The blind end of a worm gear housing on an outdoor solar tracker needs a closure that also backs up the worm's bearing: in a storm the bearing's cup pushes outward with 32 kN. The housing's face there is 68 mm square with four M6 threads on a 75 mm circle round a 52 mm bore; the cup's back lies 8 mm inside that face, a shim of 0.2 to 1.1 mm goes in front of it to set the end play, and the worm's 25 mm end turns level with the cup's back. Rain jets must stay out and grease in, and 3,000 are needed each year.

Thrust sets the thickness. Each corner screw takes 8 kN at 11.5 mm from the spigot's edge, and the 8 mm plate is about 44 mm wide across the corner there, so it bends at about 196 MPa. That is more than four fifths of the yield of mild steel, but leaves ample reserve in 42CrMo4. The screws themselves, of class 10.9, see 398 MPa.

A spigot 7.5 mm long presses on the shim, with 0.05 mm less diameter than the cup so that it slides in. Its end is relieved 3.5 mm deep inside 44 mm; without that, only the shim's thickness would part the turning worm from the cap. A groove round the spigot holds an O-ring of 2 mm cord, squeezed by about 20%.

The square is milled from flat bar with rounded corners, then the spigot, groove and relief are turned together. The outer face stays plain, with no opening inside the O-ring.

The part in FreeCAD (millimetres):

```python
"""End cap."""

import math

import FreeCAD as App
import Part
from FreeCAD import Vector

WORM_OD = 52
SPIGOT_PLAY = 0.05
SMALL_EDGE = 0.5
PLATE_PCD = 75
PLATE_N = 4
PLATE_START = 45
PLATE_M = 6
CLEARANCE = {6: 6.6, 8: 9}
BOSS = 68
BOSS_R = 7.5
CAP_T = 8
SPIGOT_D, SPIGOT_L, RELIEF_D, RELIEF_DEPTH = WORM_OD - SPIGOT_PLAY, 7.5, 44, 3.5
GROOVE_D = 48.8
GROOVE_W = 2.7
GROOVE_Z = -3.8


def turned(outline):
    """Revolves corners (radius, z) about the z axis."""
    points = [Vector(r, 0, z) for r, z in outline]
    section = Part.Face(Part.makePolygon(points + points[:1]))
    return section.revolve(Vector(0, 0, 0), Vector(0, 0, 1), 360)


thickness = CAP_T

r, groove, relief, near, far = SPIGOT_D / 2, GROOVE_D / 2, RELIEF_D / 2, GROOVE_Z + GROOVE_W / 2, GROOVE_Z - GROOVE_W / 2

plate = Part.makeBox(BOSS, BOSS, thickness, Vector(-BOSS / 2, -BOSS / 2, 0))
plate = plate.makeFillet(BOSS_R, [e for e in plate.Edges if e.BoundBox.ZLength > thickness / 2])

holes = []
for i in range(PLATE_N):
    angle = math.radians(PLATE_START + i * 360 / PLATE_N)
    center = Vector(PLATE_PCD / 2 * math.cos(angle), PLATE_PCD / 2 * math.sin(angle), -1)
    holes.append(Part.makeCylinder(CLEARANCE[PLATE_M] / 2, thickness + 2, center))
plate = plate.cut(holes)

spigot = turned([(0, 0), (r, 0), (r, near), (groove, near), (groove, far), (r, far), (r, SMALL_EDGE - SPIGOT_L), (r - SMALL_EDGE, -SPIGOT_L),
                 (relief, -SPIGOT_L), (relief, RELIEF_DEPTH - SPIGOT_L), (0, RELIEF_DEPTH - SPIGOT_L)])

result = plate.fuse(spigot).removeSplitter()
Part.show(result)
```
